This is the last driving gear of a micro servo, and its shaft also carries a loose gear. z = 0 is its lower shoulder, which rests on that loose gear.

- Loose gear: bore 1.6 mm, z = -1.95 to 0, upper edge chamfered 0.1 mm.
- Lower bush: bore 1.6 mm, z = -2.85 to -1.95.
- Upper bush: bore 2.0 mm, thrust face at z = 4.95, hole closed at 6.1. End play 0.1 mm.
- Driven gear: 30 teeth, module 0.3, 25 degrees, tips 9.68 mm, centre distance 6 mm, z = 1.6 to 4.8. Ratio 3.33.
- A separate 1.4 mm wide steel wheel brings the drive in at z = 0 to 1.4 and has to be fixed here; its hole can be made to suit.

Stall: 0.35 N m, 262 N at the driven gear, 116 N on the lower bush. Up to 606 rpm; 2,000 a year.

A ratio of 3.33 to 30 teeth means nine teeth. A separate shaft through so small a pinion would weaken both, so teeth and journals are one piece of 16MnCr5, turned in one holding, hobbed, case-hardened and ground.

The shoulders are 4.85 mm apart, which leaves the 0.1 mm of end play. Over the first 1.4 mm the teeth are turned down to stubs 2.8 mm across. A wheel with a matching splined hole presses on there, and the full teeth, 3.49 mm across, stop it.

The journals are 1.59 and 1.99 mm, 0.01 mm under their bores. The lower one is the weak section: 116 N at 2.4 mm from the shoulder gives about 700 MPa in bending. The loose gear's bore allows no more diameter. A 0.1 mm fillet softens the corner and fits inside that gear's chamfer. Repeated stalls must be tested.

CAD program (build123d, mm):

```python
"""Third pinion. Cut on its shaft; z = 0 is the lower shoulder."""

import math
from collections import namedtuple
from build123d import *

CEILING_Z = 26.1
Stage = namedtuple("Stage", "module angle pinion wheel centres shift tips backlash")  # shift: outward on the pinion; its wheel takes what the centres leave
Teeth = namedtuple("Teeth", "module angle count shift tip root thinned")
STAGES = [Stage(0.15, 20, 10, 56, 5, 0.35, (1.9, 8.7), 0.03),
          Stage(0.3, 25, 9, 28, 5.5, 0.5, (3.52, 8.6), 0.03),
          Stage(0.3, 25, 8, 28, 5.5, 0.4, (3.18, 8.96), 0.02),
          Stage(0.3, 25, 9, 30, 6, 0.4, (3.49, 9.68), 0.02)]
ROOT_ROOM = 0.25  # in modules, under the mate's tips
BORE_PLAY = 0.01
END_PLAY = 0.1
HUB_H = 0.05
BORE_CHAMFER = 0.1
STUB_H = 0.3
Bush = namedtuple("Bush", "bore outside z length")
DECK_BUSH = Bush(1.6, 2.5, 18.25, 0.9)
COVER_BUSH = Bush(2, 3, CEILING_Z - HUB_H, 1.15)
THIRD_W = 1.4
THIRD_Z = 21.1
THIRD_H = COVER_BUSH.z - END_PLAY - THIRD_Z  # between the shoulders
LOWER_JOURNAL_L, UPPER_JOURNAL_L, JOURNAL_FILLET = 2.8, 1.1, 0.1
UP = (Align.CENTER, Align.CENTER, Align.MIN)
DOWN = (Align.CENTER, Align.CENTER, Align.MAX)


def polar(r, angle):
    return r * math.cos(angle), r * math.sin(angle)


def rim_at(part, z, r):
    """The circular edges of radius r at height z."""
    return [e for e in part.edges().filter_by(GeomType.CIRCLE) if abs(e.radius - r) < 1e-4 and abs(e.center().Z - z) < 1e-4]


def involute(angle):
    return math.tan(angle) - angle


def stage_teeth(stage):
    """Pinion and wheel, with their tip and root radii; the backlash is taken off the wheel."""
    module, alpha, mean = stage.module, math.radians(stage.angle), (stage.pinion + stage.wheel) / 2
    working = math.acos(module * mean * math.cos(alpha) / stage.centres)
    both = mean * (involute(working) - involute(alpha)) / math.tan(alpha)
    return [Teeth(module, stage.angle, count, shift, tip_d / 2, module * (count / 2 - 1 - ROOT_ROOM + shift), thinned)
            for count, shift, tip_d, thinned in zip((stage.pinion, stage.wheel), (stage.shift, both - stage.shift), stage.tips, (0, stage.backlash))]


PINIONS, WHEELS = zip(*(stage_teeth(stage) for stage in STAGES))


def gear_outline(teeth):
    """Involute teeth with round roots, the first on +x."""
    alpha, pitch_r, tip = math.radians(teeth.angle), teeth.module * teeth.count / 2, teeth.tip
    base, step = pitch_r * math.cos(alpha), 2 * math.pi / teeth.count
    at_pitch = (teeth.module * (math.pi / 2 + 2 * teeth.shift * math.tan(alpha)) - teeth.thinned) / (2 * pitch_r)
    foot = max(base, teeth.root + ROOT_ROOM * teeth.module)
    first, last = math.acos(base / foot), math.acos(base / tip)
    flank = [(base / math.cos(a), at_pitch + involute(alpha) - involute(a)) for a in (first + (last - first) * k / 4 for k in range(5))]
    at_foot, at_tip = flank[0][1], flank[-1][1]
    with BuildSketch(mode=Mode.PRIVATE) as outline:
        with BuildLine():
            for mid in (k * step for k in range(teeth.count)):
                for side, arc in ((-1, flank[:3]), (-1, flank[2:]), (1, flank[:3]), (1, flank[2:])):
                    ThreePointArc(*(polar(r, mid + side * a) for r, a in arc))
                RadiusArc(polar(tip, mid - at_tip), polar(tip, mid + at_tip), -tip)
                ThreePointArc(polar(foot, mid + at_foot), polar(teeth.root, mid + step / 2), polar(foot, mid + step - at_foot))
        make_face()
    return outline.sketch


def stub_r(teeth):
    return round(teeth.root + STUB_H, 1)


def stub_waste(teeth):
    """The ring that is turned off the teeth where the wheel sits."""
    with BuildSketch(mode=Mode.PRIVATE) as ring:
        Circle(teeth.tip + STUB_H)
        Circle(stub_r(teeth), mode=Mode.SUBTRACT)
    return ring.sketch


teeth, lower_r = PINIONS[3], (DECK_BUSH.bore - BORE_PLAY) / 2
with BuildPart() as pinion:
    extrude(gear_outline(teeth), THIRD_H)
    extrude(stub_waste(teeth), THIRD_W, mode=Mode.SUBTRACT)
    Cylinder(lower_r, LOWER_JOURNAL_L, align=DOWN)
    with Locations((0, 0, THIRD_H)):
        Cylinder((COVER_BUSH.bore - BORE_PLAY) / 2, UPPER_JOURNAL_L, align=UP)
    fillet(rim_at(pinion, 0, lower_r), JOURNAL_FILLET)
    ends = pinion.edges().filter_by(GeomType.CIRCLE).group_by(Axis.Z)
    chamfer(ends[0] + ends[-1], BORE_CHAMFER)

result = pinion.part
```
